Every shaft and pivot in our robot kit passes through a sheet wall 1.2 mm thick, punched with 4.6 mm square holes at 12.7 mm spacing. We want a single plain bearing for all of them.

It has to run on two things: a 3.18 mm square shaft, 4.25 mm over its corners, which are rounded to a radius of 0.3 mm, and a No. 8-32 screw of 4.17 mm. It must centre itself on the square holes, not on its fasteners, which are screws or 4.35 mm snap rivets in neighbouring holes. Most shafts run in the hole between two fasteners; at motors the shaft runs in an end hole. There a collar of the motor reaches 0.5 mm into one of the same square holes from the far side, and so does a second bearing where two lie back to back. The space inside a channel is 23 mm wide and 12.8 mm deep.

A wheel shaft loads it with 14 N at 100 rpm. A stalled lift can press with 300 N, almost at rest. There is no lubrication. A robot takes 36, so 36,000 a year.

Acetal runs dry on steel and moulds accurately, and 36,000 a year pays for a mould.

Three holes in a row allow a shaft in the middle with a fastener on each side, or a shaft at one end. All three bores are 4.4 mm, which leaves 0.15 mm of play across the shaft's corners and 0.23 mm across a screw. The middle bore has a lead-in at both ends, the outer two at the top.

The square shaft bears only on its corners. Each is 0.42 mm wide, and the lead-ins leave 5.55 mm of the 6.35 mm height. If one corner takes the whole load, it has 0.42 × 5.55 = 2.3 mm², so 300 N press with 130 MPa. Acetal yields at about 65 MPa, so a stalled lift dents the bore. Its ball indentation hardness is about 140 MPa, so the corner sinks in no deeper than its rounding, 0.09 mm. The play then grows from 0.15 to at most 0.24 mm, about what a screw has, and the shaft stays held. Repeated stalls wear the bore further, so the lift's bearings must be checked for play and replaced when loose.

A solid block of that height would be thick and would sink as it cools. So the 35.4 × 10 mm base is only 2.8 mm thick, and three 9.2 mm bosses rise from it with 2.4 mm walls.

Under each end hole, four small nubs 0.5 mm high fit into the corners of a square hole in the sheet. They centre the part. Together with the 0.5 mm that can come in from the far side, they take up 1 mm of the sheet's 1.2 mm. Walls have 1 degree of draft.

The part in FreeCAD (millimetres):

```python
"""Bearing flat."""

import math

import FreeCAD as App
import Part
from FreeCAD import Vector

PITCH = 12.7
ROUND_BORE = 4.4
LEAD_IN = 0.4
PILOT, NUB_LEG, NUB_H = 4.5, 1.3, 0.5  # bearing flats and motors are centred in the square holes, from one side each
BEARING_H, BEARING_W, BEARING_BASE, BEARING_BOSS = 6.35, 10, 2.8, 9.2
DRAFT = 1
NUB_DRAFT = 5
UP, DOWN = Vector(0, 0, 1), Vector(0, 0, -1)


def inset(height, angle=DRAFT):
    """How far a drafted wall leans in over a height."""
    return height * math.tan(math.radians(angle))


def slot_base():
    """The drafted slot, from z = 0."""
    low = BEARING_W / 2
    high = low - inset(BEARING_BASE)
    profile = Part.makePolygon([
        Vector(-PITCH, -low, 0),
        Vector(-PITCH, low, 0),
        Vector(-PITCH, high, BEARING_BASE),
        Vector(-PITCH, -high, BEARING_BASE),
        Vector(-PITCH, -low, 0),
    ])
    middle = Part.Face(profile).extrude(Vector(2 * PITCH, 0, 0))
    half = Part.makeCone(low, high, BEARING_BASE, Vector(0, 0, 0), UP, 180)
    ends = [
        half.rotated(Vector(0, 0, 0), UP, -90 * k).translated(Vector(k * PITCH, 0, 0))
        for k in (-1, 1)
    ]
    return middle.multiFuse(ends).removeSplitter()


def round_mouth(bore, position, direction, size=LEAD_IN):
    """The lead-in of a round bore that runs from position along direction."""
    return Part.makeCone(bore / 2 + size, bore / 2, size, position, direction)


def triangle(corner, leg, z):
    return Part.makePolygon([
        Vector(corner, corner, z),
        Vector(corner - leg, corner, z),
        Vector(corner, corner - leg, z),
        Vector(corner, corner, z),
    ])


def corner_nub():
    """One drafted corner of the square pilot, downward from z = 0."""
    d = inset(NUB_H, NUB_DRAFT)
    top = triangle(PILOT / 2, NUB_LEG, 0)
    bottom = triangle(PILOT / 2 - d, NUB_LEG - d * (2 + math.sqrt(2)), -NUB_H)
    return Part.makeLoft([top, bottom], True, True)


part = slot_base()

boss_h = BEARING_H - BEARING_BASE
bosses = [
    Part.makeCone(BEARING_BOSS / 2, BEARING_BOSS / 2 - inset(boss_h), boss_h,
                  Vector(k * PITCH, 0, BEARING_BASE), UP)
    for k in (-1, 0, 1)
]
part = part.multiFuse(bosses).removeSplitter()

for k in (-1, 0, 1):
    part = part.cut(Part.makeCylinder(ROUND_BORE / 2, BEARING_H, Vector(k * PITCH, 0, 0)))
    part = part.cut(round_mouth(ROUND_BORE, Vector(k * PITCH, 0, BEARING_H), DOWN))
part = part.cut(round_mouth(ROUND_BORE, Vector(0, 0, 0), UP))

nub = corner_nub()
nubs = [
    nub.rotated(Vector(0, 0, 0), UP, angle).translated(Vector(k * PITCH, 0, 0))
    for k in (-1, 1)
    for angle in (0, 90, 180, 270)
]
result = part.multiFuse(nubs).removeSplitter()
Part.show(result)
```
